A micro servo's case is closed from below by a cover that also backs the parts pushed in above it. Take z from the servo's base and y from its centre.

- The middle case meets it at z 5.6, 22.8 × 11.9 outside. Its 0.85 mm walls have an inner rebate 0.4 deep and 0.65 high along both sides and the −y end.
- Motor: rear face z 2.5 at y −6, with a 3.5 mm tail 0.7 long and two solder lugs at x ±3.5.
- Circuit board: underside z 6.4, 9.7 wide, y −1.85 to 9.
- Four 1.2 mm screws at x ±4.65, y ±10.15, with heads 2 × 0.5 that may not stand below the base.
- Three 1.1 mm cores leave side by side at +y, lying on z 2.5, pressed from above by a 4.4 mm wide tongue.
- The body passes a 23.5 × 12.5 cut-out.
- Coarse dust must stay out.
- Quantity: 1,000,000 a year.

The cover is a shallow tray, injection moulded in PA6, with 0.85 mm walls and a 0.9 mm floor.

A ring round the motor's tail ends at z 2.35, and four ribs under the board end at z 6.25. Each leaves 0.15 mm, so the seam always closes before the cover presses on motor or board. They only stop these parts from working loose.

Lips 0.35 mm thick and 0.5 mm high enter the rebate with 0.05 mm to spare a side. They locate the cover and make a step against dust.

The corners are notched 0.55 mm deep for the 0.5 mm screw heads, and the floor is raised over the notches to stay 0.9 mm thick. The lead passes through a 4.5 mm wide notch in the end wall, open at the top, so the soldered lead is simply laid in before closing.

The part in CadQuery (millimetres):

```python
"""Bottom cover."""

import cadquery as cq

CASE_W, CASE_L, CORNER_R = 11.9, 22.8, 1.0
LOWER_SEAM = 5.6
DRAFT = 0.5
EDGE_R = 0.3
SEAM_BREAK = 0.1
INSIDE_R = 0.25
WALL = 0.85
FLOOR = 0.9
FIT = 0.05  # a side, between the case parts
LIP_T, LIP_H = 0.4, 0.5  # stepped lip of the lower seam
GEAR_DECK_UNDER = 14.5
SLACK = 0.15  # between the motor or the board and what backs it, so that the seams always close
NOTCH_R, NOTCH_H = 1.15, 0.55
MOTOR_Y = -6.0
SCREW_X, SCREW_Y = 4.65, 10.15
SCREW_CLEAR = 1.3
SCREW_BOSS_R = 1.1
MOTOR_L = 12.0
MOTOR_TAIL_D = 3.5
BOARD_Z = 6.4
RIB_T = 0.7
RIB_X = 4.1
RIB_YS = (-1.3, 7.4)
EXIT_W = 4.5
EXIT_Z = 2.5


def drafted(plan, start, end, end_r=0):
    """The plan at height start, drawn to height end and narrowing by the draft; end_r rounds the far edges."""
    prism = cq.Workplane("XY", origin=(0, 0, start)).placeSketch(plan).extrude(end - start, taper=DRAFT)
    if end_r:
        prism = prism.faces(">Z" if end > start else "<Z").edges().fillet(end_r)
    return prism


def box_plan(width, length, radius, *places):
    return (
        cq.Sketch()
        .push(places or [(0, 0)])
        .rect(width, length)
        .reset()
        .vertices()
        .fillet(radius)
        .reset()
    )


def corners_plan(radius):
    """The four corners of the case, each rounded about its screw."""
    side = 6.0
    return (
        cq.Sketch()
        .rarray(2 * (SCREW_X - radius) + side, 2 * (SCREW_Y - radius) + side, 2, 2)
        .rect(side, side)
        .reset()
        .vertices()
        .fillet(radius)
        .reset()
    )


def room_plan(width, length, boss_r):
    """The inside of the case, between its walls and its screw bosses."""
    return cq.Sketch().rect(width, length).face(corners_plan(boss_r), mode="s")


def lip_plan(play):
    """The lips of the lower seam: along both sides and the motor end, between the screw bosses."""
    return (
        cq.Sketch()
        .rect(CASE_W - 2 * (WALL - LIP_T - play), CASE_L - 2 * (WALL - LIP_T - play))
        .face(corners_plan(SCREW_BOSS_R + 0.25 - play), mode="s")
        .push([(0, CASE_L / 2)])
        .rect(CASE_W, 2 * (CASE_L / 2 - SCREW_Y + SCREW_BOSS_R + 0.25 - play), mode="s")
        .reset()
    )


cover = drafted(box_plan(CASE_W, CASE_L, CORNER_R), LOWER_SEAM, 0, EDGE_R)
cover = cover.faces(">Z").edges().chamfer(SEAM_BREAK)
cover = cover.cut(cq.Workplane("XY").placeSketch(corners_plan(NOTCH_R)).extrude(NOTCH_H))

# Lips and room, with a thicker floor over the notches
room = room_plan(CASE_W - 2 * WALL, CASE_L - 2 * WALL, SCREW_BOSS_R)
seam = cq.Workplane("XY", origin=(0, 0, LOWER_SEAM))
cover = (
    cover.union(seam.placeSketch(lip_plan(-FIT)).extrude(LIP_H))
    .cut(seam.placeSketch(room).extrude(LIP_H))
    .cut(drafted(room, LOWER_SEAM, FLOOR, INSIDE_R))
)
floor = cq.Workplane("XY", origin=(0, 0, FLOOR))
notch_floor = box_plan(CASE_W - WALL, CASE_L - WALL, CORNER_R).face(corners_plan(NOTCH_R + 0.7), mode="i")
cover = cover.union(floor.placeSketch(notch_floor).extrude(NOTCH_H))

# Ring behind the motor, and four ribs under the board
ring = (
    cq.Workplane("XY", origin=(0, MOTOR_Y, FLOOR))
    .circle(MOTOR_TAIL_D / 2 + 0.2 + RIB_T)
    .circle(MOTOR_TAIL_D / 2 + 0.2)
    .extrude(GEAR_DECK_UNDER - MOTOR_L - SLACK - FLOOR)
)
cover = cover.union(ring)
rib_l = CASE_W / 2 - WALL + LIP_T / 2 - RIB_X
for side in (-1, 1):
    for y in RIB_YS:
        rib = box_plan(rib_l, RIB_T, 0.1, (side * (RIB_X + rib_l / 2), y))
        cover = cover.union(drafted(rib, FLOOR, BOARD_Z - SLACK))
rib_trim = cq.Sketch().rect(CASE_W, CASE_L).rect(CASE_W - 2 * (WALL + FIT), CASE_L, mode="s")
cover = cover.cut(
    cq.Workplane("XY", origin=(0, 0, LOWER_SEAM + LIP_H)).placeSketch(rib_trim).extrude(LIP_H)
)

# Lead notch and screw holes
lead_notch = (
    cq.Workplane("XZ", origin=(0, CASE_L / 2, 0))
    .placeSketch(box_plan(EXIT_W, LOWER_SEAM, 0.4, (0, EXIT_Z + LOWER_SEAM / 2)))
    .extrude(1.5 * WALL)
)
screw_holes = (
    cq.Workplane("XY")
    .rarray(2 * SCREW_X, 2 * SCREW_Y, 2, 2)
    .circle(SCREW_CLEAR / 2)
    .extrude(LOWER_SEAM)
)
cover = cover.cut(lead_notch).cut(screw_holes)

result = cover
```
